A toothed belt loop drives a rack that passes above it, and the belt's upper run needs backing so that its teeth stay in the rack. Datum: the loop's mid-plane y 0, the machine's centre x 0, the rail top z 0; mm.
- Belt: double-sided AT10, 20 wide; lower tooth tips at z 87.5, each 5 long. The returning run stays below z 56.
- Rack: tooth tips at z 92.5.
- Idlers with 42 mm flanges, 21 apart, at x 180 and x -248; the second slides 9 toward the first for belt changes.
- Wall face at y 20.5, 10 thick, with M5 screws at x -160, -30, 100, z 81.5. A deck edge stands at y -18.
- Drive force 700 N at most, flanks at 25°, 0.65 m/s. At one end of travel the rack only covers x above 54.
- No lubrication on the belt. Two per machine, 600 a year.

The flanks push the belt down with 700 × tan 25° = 326 N, and a free run would sag out of mesh. The belt's teeth slide on whatever holds them up, without grease, so I choose acetal, milled from bar.

It fills the space between the idlers: 370 mm, from x -215 to 155. That stops 4 mm short of the fixed flange, and about 3 mm short of the other when it is slid in. At the worst end of travel, ten teeth still lie between rack and guide, and 326 N on 10 × 5 × 20 mm² is 0.33 MPa.

The track lies at z 87.3, 0.2 mm under the teeth, so an unloaded belt runs free. It is 20.6 mm wide. Its side lips keep the belt in line and end at z 91.5, 1 mm below the rack. The M5 threads are 17 mm deep, because plastic needs the length.

The belt runs onto the track's ends both ways. Between the idlers' flanges it can stand 0.5 mm off centre, but the lips leave it only 0.3, so at a square end its edge could meet a lip by 0.2 mm; a tooth that the rack presses down by more than 0.2 mm ahead of the guide would strike the floor's edge. So both ends have a lead-in 5 mm long, in which the floor falls by 1 mm and each lip opens by 0.8 mm. The ten teeth still rest on the flat.

CAD program (build123d, mm):

```python
"""Loop guide. It backs the loop's upper run, so that the teeth can't leave the rack.
x = 0 is the guide's middle, which stands at x -30 from the machine's centre; y and z are the brief's."""

from typing import NamedTuple
from build123d import *

X, Y, Z = Vector(1, 0, 0), Vector(0, 1, 0), Vector(0, 0, 1)
PITCH = {2: 0.4, 3: 0.5, 4: 0.7, 5: 0.8, 6: 1, 8: 1.25}
BULK_Y = 253
LOOP_W = 20
LOOP_GUIDE_L = 370
LOOP_GUIDE_Z = (76, 87.3, 91.5)
LOOP_GUIDE_SCREWS = [(k * 130, 81.5) for k in (-1, 0, 1)]
LOOP_GUIDE_LEAD = (5, 1, 0.8)  # the lead-in at each end of the track: its length, the floor's fall, and how far each lip opens
ARM_Y = 232.5


class Bore(NamedTuple):
    """A hole: its mouth, the way in, and "drill", "ream" or "tap". head is a countersink (diameter,) or a counterbore (diameter, depth)."""
    at: tuple
    way: Vector
    d: float
    depth: float
    kind: str = "drill"
    blind: bool = False
    head: tuple = ()
    fine: float = 0

    @property
    def pitch(self):
        return self.fine or PITCH[self.d]

    @property
    def drill(self):
        return round({"tap": lambda: self.d - self.pitch, "ream": lambda: self.d - 0.2}.get(self.kind, lambda: self.d)() + 0.001, 1)

    @property
    def drill_depth(self):
        return self.depth + (2 * self.pitch if self.blind and self.kind == "tap" else 0)


def tapped(size, at, way, depth, blind=True, fine=0):
    return Bore(at, way, size, depth, "tap", blind, fine=fine)


def seat(at, way):
    """A place whose z points along way, and whose x points up if it can."""
    way = Vector(way)
    return Location(Plane(at, x_dir=X if abs(way.Z) > 0.9 else Z, z_dir=way))


def turned(profile):
    """The solid of a profile of (r, z) about z."""
    return Solid.revolve(Face(Wire.make_polygon([(r, 0, z) for r, z in profile])), 360, Axis.Z)


def drill(bores):
    """Takes the bores out of the part that is being built."""
    tools = []
    for b in bores:
        r, core = b.d / 2, b.drill / 2
        mouth = [(r, 0)] if not b.head else [(b.head[0] / 2, 0), (r, b.head[0] / 2 - r)] if len(b.head) == 1 else [(b.head[0] / 2, 0), (b.head[0] / 2, b.head[1]), (r, b.head[1])]
        point = [(core, b.depth), (core, b.drill_depth)] * (b.drill_depth > b.depth) + [(0, b.drill_depth + 0.6 * core * b.blind)]
        tools.append(seat(b.at, b.way) * turned([(0, 0), *mouth, (r, b.depth), *point]))
    add(tools, mode=Mode.SUBTRACT)


def box(x, y, z, mode=Mode.ADD):
    """A block between two values on each axis."""
    with Locations((min(x), min(y), min(z))):
        Box(*(abs(b - a) for a, b in (x, y, z)), align=Align.MIN, mode=mode)


LOOP_GUIDE_Y, LOOP_TRACK = (-12.5, BULK_Y - ARM_Y), LOOP_W / 2 + 0.3
LOOP_GUIDE_BORES = [tapped(5, (x, LOOP_GUIDE_Y[1], z), -Y, 17) for x, z in LOOP_GUIDE_SCREWS]


def track_section(x, fall=0, spread=0):
    """The track's outline at x, with its floor lowered by fall and each lip moved out by spread."""
    half, (_, floor, top) = LOOP_TRACK + spread, LOOP_GUIDE_Z
    return Wire.make_polygon([(x, -half, floor - fall), (x, half, floor - fall), (x, half, top), (x, -half, top)])


lead_in = Solid.make_loft([track_section(LOOP_GUIDE_L / 2 - LOOP_GUIDE_LEAD[0]), track_section(LOOP_GUIDE_L / 2, *LOOP_GUIDE_LEAD[1:])], ruled=True)

with BuildPart() as part:
    box((-LOOP_GUIDE_L / 2, LOOP_GUIDE_L / 2), LOOP_GUIDE_Y, LOOP_GUIDE_Z[::2])
    box((-LOOP_GUIDE_L, LOOP_GUIDE_L), (-LOOP_TRACK, LOOP_TRACK), LOOP_GUIDE_Z[1:], Mode.SUBTRACT)
    add([lead_in, Rot(0, 0, 180) * lead_in], mode=Mode.SUBTRACT)
    drill(LOOP_GUIDE_BORES)

result = part.part
```
